A drone's processor and radio must stay cool while it stands on the ground. Their heat goes out through the belly, and so does a small fan's air.

Datum: top of the belly's floor, below the processor's centre; aft is positive.
- Floor: 1.3 mm thick, with a window 23 mm wide from −28.7 to +50.3 mm. The ground is 5.6 mm below the datum. Inside, the floor is 33.36 mm wide between the belly's sides, which slope outward at about 42° from upright.
- Processor: 14 mm square, 3 W, face 4.0 mm up, inside a shield with a 14.6 mm window.
- Radio: 15 × 13 mm at −18.3 mm, 2.6 W, face 3.4 mm up.
- Gel pads: 0.5 mm when squeezed.
- Main board: underside 5.0 mm up, M2 screws at ±13.5 mm, −17 and +9.2 mm.
- Floor: M2 screws from below at ±14.2 mm, −8 and +18.5 mm.
- Fan air: about 0.5 l/s, leaving downward.
- 1,000 a year, and many more for a version without lights.

Ribs, pedestals and bosses on one plate are a casting's work, and the total volume carries the die. A380 fills thin ribs and conducts far better than plastic.

A flange 1.3 mm thick rests on the floor, and a plug 22.5 mm wide fills the window. With plain edges the flange would be 33.54 mm wide at the floor, 0.09 mm too much on each side, and would catch on the belly's sloping sides. So its lower side edges have a 0.3 mm bevel, which leaves about 0.2 mm free on each side. Two pedestals rise to 0.5 mm below processor and radio, which leaves just the squeezed pads. The processor's is 14 mm square and passes through the shield's window.

Seven ribs at 3.4 mm pitch stand 1.7 mm out of the belly and stay 2.6 mm above the ground.

Toward the rear, two banks of slots open between the ribs, each slot 1.6 mm wide. Together they give 6 × 1.6 × 36 = 346 mm², so 0.5 l/s leaves at about 1.4 m/s.

Four bosses carry the main board and four lower ones take the floor's screws. All eight are drilled and tapped M2 after casting. The walls are drafted so that the part leaves a straight die.

CAD program (build123d, mm):

```python
"""Belly heat sink. z is up from the ground and y runs aft; the brief's datum lies at (0, -26, 5.6)."""

import functools
import math
from build123d import *

FRAME_WALL = 1.3
BELLY_Z = 4.3
FLOOR_Z = BELLY_Z + FRAME_WALL
SINK_WINDOW = (23, 79)
SINK_Y, RIB_PITCH, RIB_COUNT, RIB_BOTTOM = -15.2, 3.4, 7, 2.6
SINK_TOP, SINK_FLANGE_Y, SINK_POCKET_Y = FLOOR_Z + 1.3, (-55.6, -1.8), (-52.7, -17.8)
SINK_BEVEL = 0.3  # on the flange's lower side edges, which clears the belly's sloping sides
GRILLE_Y, GRILLE_SLOT = [(-16, 1.5), (3.5, 22)], 1.6  # two banks of slots between the ribs, where the fan's air leaves
SINK_SCREWS = [(sx * 14.2, y) for y in (-34, -7.5) for sx in (-1, 1)]
MAIN_Z = 10.6
BOARD_HALF = 16.5
MAIN_SCREWS = [(sx * 13.5, y) for y in (-43, -16.8) for sx in (-1, 1)]
CHIP_Y = -26
CHIP_W = 14
CHIP_T = 1
GEL_T = 0.5
SHIELD_T = 0.2
SHIELD_Z = MAIN_Z - CHIP_T - GEL_T - SHIELD_T
RADIO_Y, RADIO_SIZE = -44.3, (15, 13, 1.6)


def slope(degrees):
    return math.tan(math.radians(degrees))


def peg(d, root, tip, draft=1.0):
    """A boss or a cored hole along z, d across at its tip and wider by the draft at its root."""
    plane, length = Plane((0, 0, root), z_dir=(0, 0, tip - root)), abs(tip - root)
    return Solid.make_cone(d / 2 + length * slope(draft), d / 2, length, plane) if draft else Solid.make_cylinder(d / 2, length, plane)


def stack(*levels):
    """A drafted body through rounded rectangles: z, half width, y from, y to, corner radius."""
    with BuildPart() as body:
        for z, half, y0, y1, corner in levels:
            with BuildSketch(Plane.XY.offset(z)), Locations((0, (y0 + y1) / 2)):
                RectangleRounded(2 * half, y1 - y0, corner)
        loft(ruled=True)
    return body.part


def pad(width, length, root, tip, corner=0.5, draft=1.0):
    """A rib, pad or cored window along z, width by length at its tip."""
    more = abs(tip - root) * slope(draft)
    return stack((root, width / 2 + more, -length / 2 - more, length / 2 + more, corner + more), (tip, width / 2, -length / 2, length / 2, corner))


SINK_BOSSES = [(MAIN_SCREWS, MAIN_Z), (SINK_SCREWS, FLOOR_Z + 3.2)]


def grille_slots(more=0.0):
    """The slots between the ribs, cored from inside."""
    with BuildPart() as slots:
        for y0, y1 in GRILLE_Y:
            with Locations((0, (y0 + y1) / 2)), GridLocations(RIB_PITCH, 0, RIB_COUNT - 1, 1):
                add(pad(GRILLE_SLOT + more, y1 - y0 + more, SINK_TOP + 0.1, BELLY_Z, 0.6, 3))
    return slots.part


def belly_sink_casting():
    """Ribs outside, which become a grille toward the rear; pedestals for processor and radio and the main board's bosses inside."""
    width, length = SINK_WINDOW
    with BuildPart() as sink:
        (y0, y1), half = SINK_FLANGE_Y, BOARD_HALF + 0.2
        levels = [(z, less, (SINK_TOP - z) * slope(3)) for z, less in ((FLOOR_Z, SINK_BEVEL), (FLOOR_Z + SINK_BEVEL, 0), (SINK_TOP, 0))]
        add(stack(*[(z, half - less + more, y0 - more, y1 + more, 2.5 + more) for z, less, more in levels]))  # the flange, bevelled below along its sides
        with Locations((0, SINK_Y + 0.8)):  # its rear edge rests on the frame's floor
            add(pad(width - 0.5, length + 0.6, FLOOR_Z, SINK_TOP, 1.8, 3))
        with Locations((0, SINK_Y)):
            add(pad(width - 0.5, length - 0.5, FLOOR_Z, BELLY_Z, 1.8, 3))
            with GridLocations(RIB_PITCH, 0, RIB_COUNT, 1):
                add(pad(1.3, length - 1.6, BELLY_Z, RIB_BOTTOM, 0.6, 8))
        with Locations((0, sum(SINK_POCKET_Y) / 2)):
            add(pad(width - 4, SINK_POCKET_Y[1] - SINK_POCKET_Y[0], SINK_TOP + 0.1, FLOOR_Z + 0.1, 1, 10), mode=Mode.SUBTRACT)
        add(grille_slots(), mode=Mode.SUBTRACT)
        with Locations((0, CHIP_Y)):
            add(pad(CHIP_W, CHIP_W, FLOOR_Z, SHIELD_Z + SHIELD_T, 1.5, 6))
        with Locations((0, RADIO_Y)):
            add(pad(RADIO_SIZE[0] - 1, RADIO_SIZE[1], FLOOR_Z, MAIN_Z - RADIO_SIZE[2] - GEL_T, 1.5, 6))
        for places, top in SINK_BOSSES:
            with Locations(*places):
                add(peg(4.2, FLOOR_Z + 0.05, top, 3))
    return sink.part


@functools.cache
def make_belly_sink():
    with BuildPart() as sink:
        add(belly_sink_casting())
        with Locations(*MAIN_SCREWS, *SINK_SCREWS):
            add(peg(2, FLOOR_Z, MAIN_Z, 0), mode=Mode.SUBTRACT)  # M2
    return sink.part


result = make_belly_sink()
```
